Each of the two legs under the heavy, blade side of a floor-standing shear needs a foot that spreads its load and takes one M12 floor anchor. The leg is an 80 mm square tube that leans 6°, so that its lower end stands out from the table; measured from the middle of that end, an upright stiffener 8 mm thick runs inward along the foot's centre line to 108 mm. At worst the leg brings down 4.3 kN and pushes outward with 0.45 kN; people collect offcuts on the outer side, where the foot should project little, and since levelling is done at the other legs this one stands flat on a workshop floor, 400 feet a year.

The foot is a flat plate, laser-cut from 8 mm S235, 196 × 80 mm, and welded under the leg. With 4.3 kN on 15,500 mm² it presses the floor with 0.28 MPa on average. The leg stands 47 mm off the plate's middle, so the pressure gathers on the outer side and reaches about 0.7 MPa at the edge (2 × 4,300 N / (80 × 153 mm), where 153 mm is three times the 51 mm from the leg's middle to that edge). That is still little for a concrete floor, so the anchor and the welds set its length.

Nearly all of the plate beyond the leg points inward, under the table. The 14 mm anchor hole lies 125 mm from the leg's middle, which puts a 24 mm washer about 5 mm clear of the stiffener's end. It gives an M12 anchor 2 mm of play for a hole drilled slightly off. Beyond it, 20 mm from centre to edge leaves 13 mm of metal.

On the outer side the plate extends only about 11 mm past the leg, enough to lay a fillet weld on and little to trip over. The width equals the leg's. The corners are rounded to 2 mm.

CAD program (OpenSCAD, mm):

```openscad
// Long foot.

$fn = 96;

LEG = 80;
FOOT_T = 8;
LONG_FOOT = 196;
LEDGE = 11;  // outside a leaning leg, under its fillet weld
ANCHOR = 14;  // for M12 anchors
ANCHOR_EDGE = 20;
CORNER_R = 2;
eps = 0.01;

module hole(at, d, depth) {
    translate([at[0], at[1], at[2] - eps])
        cylinder(d = d, h = depth + 2 * eps);
}

module long_foot(length = LONG_FOOT, ledge = LEDGE) {
    difference() {
        linear_extrude(FOOT_T)
            offset(r = CORNER_R) offset(delta = -CORNER_R)
                translate([-LEG / 2 - ledge, -LEG / 2])
                    square([length, LEG]);
        hole([length - LEG / 2 - ledge - ANCHOR_EDGE, 0, 0], ANCHOR, FOOT_T);
    }
}

long_foot();
```
